Design the wheel for a light classroom car that is pushed along by a propeller. The wheels are not driven, so low drag matters and traction does not.

Measure from the car's centreline. The wheel is fixed on a plain steel axle, 2 mm in diameter, whose end lies at 35 mm and whose axis is 18.5 mm above the floor. The axle turns in a bearer with its outer face at 15.8 mm. The wheel must limit the axle's end float to about 1 mm on that side. The chassis wall reaches 16 mm out and comes down to 22.5 mm above the floor, so only something slim may pass under it. Nothing may stand further out than 42 mm.

Each wheel carries about 0.3 N and now and then a pupil's push of 5 N. Pupils fit it by hand, without glue. We need 200,000 a year.

The axle height sets the diameter at 37 mm. Since the car has little thrust, the wheel should be light: an injection-moulded PP shell with a wall of about 1.1 mm, 15 mm wide and open inboard.

A slim hub stands 5.2 mm out of the open side and ends 16.8 mm from the centreline. That leaves 1 mm to the bearer. Its nose narrows to 3.8 mm, so it rubs at a small radius.

The bore is blind and 18.2 mm deep, so the axle bottoms in it and sets the wheel's position. Three lands guide the axle in. Over the last 5 mm three flats across 1.92 mm grip it, at an estimated 45 N to press home. PP stretches over the steel without cracking.

Six spokes join the hub to the outer part of the face, each with a rib behind its root. The tread has two staggered rows of 20 lugs and a finely ribbed band between them. It is there for looks, and the mould parts at the band's inner edge.

The part in build123d (millimetres):

```python
"""Wheel. A treaded shell, open inboard. Origin: the middle of the open rim; +z points away from the car."""

from math import radians, tan
from build123d import *

DRAFT, FINE_DRAFT = 1, 0.6
BASE = (Align.CENTER, Align.CENTER, Align.MIN)
WIDTH = 74
WHEEL_D, WHEEL_W, WHEEL_WALL = 37, 15, 1.1
BAND_Z, BAND_W, BAND_RIBS, BAND_RIB_H = 5.5, 3.2, 100, 0.2
LUGS, LUG_W, LUG_SWEEP = 20, 2.8, 2.6
FACE_D, FACE_T, FACE_RISE = 25, 1.8, 0.7
SPOKES, SPOKE_W, WINDOW_IN, WINDOW_OUT = 6, 2.4, 5.4, 10.6
DIMPLE_D, DIMPLE_R, BUTTON_D, GROOVE_D, DIMPLE_DEPTH = 1.6, 3.8, 2.6, 4.3, 0.4
HUB_D, HUB_OUT, HUB_NOSE_D, HUB_NOSE_L = 6, 5.2, 4.2, 0.8
HUB_RIB_T, HUB_RIB_R, HUB_RIB_H = 0.9, 5.5, 11
AXLE_L = 70
BORE_D, BORE_LANDS, BORE_FLATS, HUB_GRIP = 2.06, 2.04, 1.92, 5  # the 2 mm axle slides in on three lands, then is pressed home with about 45 N
WHEEL_Y = WIDTH / 2 - WHEEL_W


def slope(angle):
    return tan(radians(angle))


def press_bore(depth, grip):
    """A blind, tapered bore with three lands that guide a shaft, and step in to grip it at the bottom. Origin: its mouth."""
    mouth_r, land_r, flat_r = BORE_D / 2 + depth * slope(FINE_DRAFT), BORE_LANDS / 2, BORE_FLATS / 2
    with BuildPart(mode=Mode.PRIVATE) as flat:
        with BuildSketch(Plane.XZ):
            Polygon((flat_r, depth), (flat_r, depth - grip), (land_r, depth - grip - 0.5), (land_r, 0), (mouth_r + 0.1, 0), (mouth_r + 0.1, depth), align=None)
        extrude(amount=flat_r, both=True)
    with BuildPart(mode=Mode.PRIVATE) as bore:
        Cone(mouth_r, BORE_D / 2, depth, align=BASE)
        with PolarLocations(0, 3):
            add(flat.part, mode=Mode.SUBTRACT)
        Cone(mouth_r + 0.3, flat_r - 0.1, 0.6, align=BASE)
    return bore.part


def wheel_room():
    """The hollow of the wheel, before the hub stands in it."""
    r, roof = WHEEL_D / 2 - 0.6 - WHEEL_WALL, WHEEL_W - FACE_T
    with BuildPart() as room:
        with BuildSketch(Plane.XZ):
            with BuildLine():
                Polyline((r - 2.4, roof), (0, roof), (0, 0), (r, 0), (r - 0.2, BAND_Z + BAND_W), (r - 0.8, roof - 1.8))
                RadiusArc((r - 0.8, roof - 1.8), (r - 2.4, roof), -2.1)
            make_face()
        revolve(axis=Axis.Z)
    return room.part


def wheel_lug():
    """One shoulder lug: square on the tread, sweeping round as it runs down the side wall."""
    r, foot, top = WHEEL_D / 2, FACE_D / 2 + 1.2, WHEEL_W - 0.2
    with BuildPart() as lug:
        with BuildSketch(Plane.XY.offset(BAND_Z + BAND_W)):
            with BuildLine():
                lead = Line((r + 1, LUG_W / 2), (r - 1.8, LUG_W / 2))
                trail = Line((r + 1, -LUG_W / 2), (r - 1.8, -LUG_W / 2))
                lead_arc = TangentArc(lead @ 1, (foot - 1, LUG_W / 2 + LUG_SWEEP - 0.6), tangent=(-1, 0))
                trail_arc = TangentArc(trail @ 1, (foot - 0.4, LUG_SWEEP - LUG_W / 2), tangent=(-1, 0))
                Line(lead @ 0, trail @ 0)
                Line(lead_arc @ 1, trail_arc @ 1)
            make_face()
        extrude(amount=WHEEL_W - BAND_Z - BAND_W, dir=(0, 0, 1), taper=DRAFT)
        with BuildSketch(Plane.XZ) as crown:
            Polygon((foot, BAND_Z), (r - 0.25, BAND_Z), (r - 0.4, top - 0.5), (foot + 1.5, top), (foot, top - 0.4), align=None)
            fillet(crown.vertices().group_by(Axis.X)[-2], 1.2)
        revolve(axis=Axis.Z, mode=Mode.INTERSECT)
    return lug.part


r, wall_top, roof = WHEEL_D / 2, WHEEL_W - FACE_RISE, WHEEL_W - FACE_T
room, lug, bore = wheel_room(), wheel_lug(), press_bore(AXLE_L / 2 - WHEEL_Y + HUB_OUT, HUB_GRIP)
with BuildPart() as wheel:
    with BuildSketch(Plane.XZ):
        with BuildLine():
            Polyline((r - 3.4, wall_top), (FACE_D / 2 + 0.1, wall_top), (FACE_D / 2, WHEEL_W), (0, WHEEL_W), (0, 0),
                     (r - 0.6, 0), (r - 0.45, BAND_Z), (r - 0.65, BAND_Z + BAND_W), (r - 1.4, wall_top - 2.1))
            RadiusArc((r - 1.4, wall_top - 2.1), (r - 3.4, wall_top), -2.6)
        make_face()
    revolve(axis=Axis.Z)
    # Tread: a finely ribbed band between two staggered rows of lugs
    with BuildSketch(Plane.XY.offset(BAND_Z)):
        Circle(r - BAND_RIB_H)
        with PolarLocations(r - BAND_RIB_H, BAND_RIBS):
            Rectangle(2 * BAND_RIB_H, 0.6)
    extrude(amount=BAND_W, taper=DRAFT)
    with BuildPart(mode=Mode.PRIVATE) as inner_lug:
        with BuildSketch(Plane.XY.offset(BAND_Z)):
            Circle(r - 0.15)
            with Locations((r - 0.5, 0)):
                Rectangle(1.2, LUG_W, mode=Mode.INTERSECT)
        extrude(amount=-BAND_Z, taper=DRAFT)
    with PolarLocations(0, LUGS, start_angle=180 / LUGS):
        add(inner_lug.part)
    with PolarLocations(0, LUGS):
        add(lug)
    add(room, mode=Mode.SUBTRACT)
    # Hub, with a thrust nose, a rib behind each spoke, and a blind bore that the axle bottoms in
    with BuildSketch(Plane.XY.offset(HUB_NOSE_L - HUB_OUT)):
        Circle(HUB_D / 2 - 0.15)
    extrude(amount=HUB_OUT - HUB_NOSE_L + roof, taper=-FINE_DRAFT)
    with Locations((0, 0, -HUB_OUT)):
        Cone(HUB_NOSE_D / 2 - 0.2, HUB_NOSE_D / 2, HUB_NOSE_L, align=BASE)
    with BuildPart(mode=Mode.PRIVATE) as rib:
        with BuildSketch(Plane.XZ):
            Polygon((0, roof), (HUB_RIB_R, roof), (HUB_D / 2 - 0.3, roof - HUB_RIB_H), (0, roof - HUB_RIB_H), align=None)
        extrude(amount=HUB_RIB_T, both=True)
        with BuildSketch(Plane.XY.offset(roof)):
            Rectangle(FACE_D, HUB_RIB_T)
        extrude(amount=-HUB_RIB_H, taper=FINE_DRAFT, mode=Mode.INTERSECT)
    with PolarLocations(0, SPOKES, start_angle=180 / SPOKES):
        add(rib.part)
    with Locations((0, 0, -HUB_OUT)):
        add(bore, mode=Mode.SUBTRACT)
    # Spoked face
    with BuildSketch(Plane.XY.offset(WHEEL_W)) as windows:
        Circle(WINDOW_OUT)
        RegularPolygon(WINDOW_IN, SPOKES, major_radius=False, rotation=180 / SPOKES, mode=Mode.SUBTRACT)
        with PolarLocations(WINDOW_OUT, SPOKES, start_angle=180 / SPOKES):
            Rectangle(2 * WINDOW_OUT, SPOKE_W, mode=Mode.SUBTRACT)
        fillet(windows.vertices(), 1)
    extrude(amount=-FACE_T, mode=Mode.SUBTRACT)
    with BuildSketch(Plane.XY.offset(WHEEL_W)):
        Circle(GROOVE_D / 2)
        Circle(BUTTON_D / 2, mode=Mode.SUBTRACT)
        with PolarLocations(DIMPLE_R, SPOKES):
            Circle(DIMPLE_D / 2)
    extrude(amount=-DIMPLE_DEPTH, mode=Mode.SUBTRACT)

result = wheel.part
```
